When a robot climbs, the 33.4 mm pipe of a hanging cage slides into a catch on its climbing arm. On the way it could snag on the head of the arm's mast. This part turns the pipe aside there.

- It sits on a flat face of the mast, which is 50 mm wide.
- An M5 bolt on the face's centre line stands out 30 mm. It takes a 15 mm washer and a lock nut, which must not catch the pipe.
- There is a second hole, 5.2 mm, in the mast's 2 mm wall, 14 mm toward the outer edge and 3 mm toward the tip.
- The pipe comes from the outer edge, strikes and slides off. The part carries none of the robot's weight.
- It must not turn on its bolt.

One is made each year. It should be cheap to replace.

This is a bumper for a glancing blow, so a smooth, slightly yielding body is right. Sintered PA12 gives a rounded shape with a stepped hole and a peg in one piece, and a new one needs no tooling.

The body is 36 mm high and built from rounded outlines, 12 mm in radius round the bolt. Its nose reaches 20 mm toward the outer edge for the first 12 mm of height and 25 mm above that, level with the mast's edge, so a pipe that strikes it meets a rounded nose.

A 15.6 mm counterbore, 16 mm deep, takes washer and nut. The bolt clamps 20 mm of nylon, and its end stays about 6 mm below the top, out of the pipe's way. A 4.8 mm peg, 3 mm long, enters the second hole in the mast and stops the part from turning, which the bolt alone would not do.

The part in build123d (millimetres):

```python
"""Mast fender. Turns the cage's pipe away from the mast's head, and bears no weight; its peg keeps it from turning.

The origin is on the mast's face, at the bolt; z points away from the mast, -x to its outer edge and -y to its tip."""

import math
from build123d import *

def polar(radius, angle, centre=(0, 0)):
    return centre[0] + radius * math.cos(math.radians(angle)), centre[1] + radius * math.sin(math.radians(angle))


def heading(a, b):
    return math.degrees(math.atan2(b[1] - a[1], b[0] - a[0]))


BOLT_HOLE = 5.2
GUSSET = 3
FENDER_PEG = (-14, -3)


def joined(arcs):
    """A face from corner arcs (start, middle, end) and the straight lines between them."""
    edges = []
    for (a, m, b), (following, _, _) in zip(arcs, arcs[1:] + arcs[:1]):
        if math.dist(a, b) > 1e-6:
            edges.append(Edge.make_three_point_arc(a, m, b))
        if math.dist(b, following) > 1e-6:
            edges.append(Edge.make_line(b, following))
    face = Face(Wire(edges))
    return face if face.normal_at().Z > 0 else -face


def wraps(circles):
    """Where a band meets and leaves each circle (x, y, r), anticlockwise; a negative r is a hollow in the outline."""
    normals = [heading(a, b) - math.degrees(math.acos((a[2] - b[2]) / math.dist(a[:2], b[:2]))) for a, b in zip(circles, circles[1:] + circles[:1])]
    return [(a, a + (b - a) % 360 if c[2] > 0 else a - (a - b) % 360) for c, a, b in zip(circles, normals[-1:] + normals[:-1], normals)]


def around(*circles):
    """The face inside a band round circles (centre, r)."""
    circles = [(*centre, r) for centre, r in circles]
    return joined([tuple(polar(c[2], t, c) for t in (a, (a + b) / 2, b)) for c, (a, b) in zip(circles, wraps(circles))])


def disc(diameter, at=(0, 0)):
    return Face(Wire.make_circle(diameter / 2, Plane((*at, 0))))


def boss(faces, start, end, plane=Plane.XY, mode=Mode.ADD):
    """Extrudes flat faces between two levels over a plane."""
    faces = faces if isinstance(faces, list) else [faces]
    extrude([f.moved(plane.offset(start).location) for f in faces], amount=end - start, dir=plane.z_dir, mode=mode)


def pocket(faces, start=-100, end=100, plane=Plane.XY):
    boss(faces, start, end, plane, Mode.SUBTRACT)


def drill(points, diameter, start=-100, end=100, plane=Plane.XY):
    pocket([disc(diameter, p) for p in points], start, end, plane)


with BuildPart() as fender:
    boss(around(((0, 0), 12), ((-12, -4), 8)), 0, 12)
    boss(around(((0, 0), 12), ((-17, 3), 8)), 12, 36)
    boss(disc(BOLT_HOLE - 0.4, FENDER_PEG), -GUSSET, 0)
    drill([(0, 0)], BOLT_HOLE + 0.2)
    drill([(0, 0)], 15.6, 20, 36)

result = fender.part
```
